A linear axis has a belt running along its open top. This part closes the gap between the belt's edge and the frame, one on each side, so that a dropped M3 screw stays out.

Heights are from the frame's top face, widths from its centre plane, in mm.

- Frame: 635 long between its end parts. Its ledge lies 2 down and runs from 48 to 63 out; over the last 20 at each end it starts at 38.5.
- Keyway in the ledge at 55 out: dovetail, 1.75 deep, 5.75 wide at its floor, 60° flanks.
- Belt: edge at 35 out, back 4.35 down.
- Carriage: its neck passes at 31 out. Belt clamps as wide as the belt pass under it, and the carriage's wings pass 14 down.
- No load but dropped screws and hands.
- Dry halls; 4,000 a year.

The part has one section from end to end, so it is extruded in 6063, sawn to 634.4 mm and anodised. That leaves 0.3 mm at each end.

The inner edge lies 32 out, 1 mm from the carriage's neck. From there a lip reaches over the belt's edge with 1 mm of air above the belt, overlapping it by 3 mm. A leg beside the belt, again 1 mm clear, goes down to 9.5 mm. An M3 screw cannot pass the 1 mm gap. Nothing reaches under the belt, because the clamps pass there.

The top plate is 2 mm thick and finishes flush with the frame. A dovetail key, 5 wide and 1.5 high, slides into the frame's keyway from the end and holds the strip down along its whole length without screw holes. The key's play lets a sawn strip slide in easily and leaves room for adhesive.

CAD program (CadQuery, mm):

```python
"""Guide strip."""

import math

import cadquery as cq

FRAME_H = 64
STROKE, CARRIAGE_L, BUFFER_L = 370, 240, 12.5
FRAME_L = STROKE + CARRIAGE_L + 2 * BUFFER_L
RAW_PLAY = 0.3  # room beside a sawn, extruded or moulded face
STRIP_L = FRAME_L - 2 * RAW_PLAY
AXIS_Z = 32.5
BELT_W = 70
BELT_BACK = 1.5
PULLEY_D = 51.3
BACK_R = PULLEY_D / 2 + BELT_BACK
DIE_R = 0.5
BOSS_Y = (38.5, 51)
STRIP_Y, STRIP_T, STRIP_PLAY = (32, 63), 2, 0.25
STRIP_LEG, BELT_GAP = 9.5, 1  # a lip over the belt's edge and a leg beside it make the gap seal
KEY_Y, KEY_W, KEY_H, KEY_ANGLE = 55, 5, 1.5, 60  # dovetail key

# From the strip's inner top edge outward and down. It is open under the belt, where the clamps pass.
width, leg = STRIP_Y[1] - STRIP_Y[0] - STRIP_PLAY, BOSS_Y[0] - STRIP_Y[0] - STRIP_PLAY
beside, over = BELT_W / 2 + BELT_GAP - STRIP_Y[0], AXIS_Z + BACK_R + BELT_GAP - FRAME_H

strip = (
    cq.Workplane("YZ")
    .workplane(offset=-STRIP_L / 2)
    .polyline([(0, 0), (width, 0), (width, -STRIP_T), (leg, -STRIP_T), (leg, -STRIP_LEG), (beside, -STRIP_LEG), (beside, over), (0, over)])
    .close()
    .extrude(STRIP_L)
    .edges("|X")
    .fillet(DIE_R)
)

key_y = KEY_Y - STRIP_Y[0]
root_w = KEY_W - 2 * KEY_H / math.tan(math.radians(KEY_ANGLE))
key = (
    cq.Workplane("YZ")
    .workplane(offset=-STRIP_L / 2)
    .polyline([
        (key_y - KEY_W / 2, -STRIP_T - KEY_H),
        (key_y + KEY_W / 2, -STRIP_T - KEY_H),
        (key_y + root_w / 2, -STRIP_T),
        (key_y - root_w / 2, -STRIP_T),
    ])
    .close()
    .extrude(STRIP_L)
)

result = strip.union(key)
```
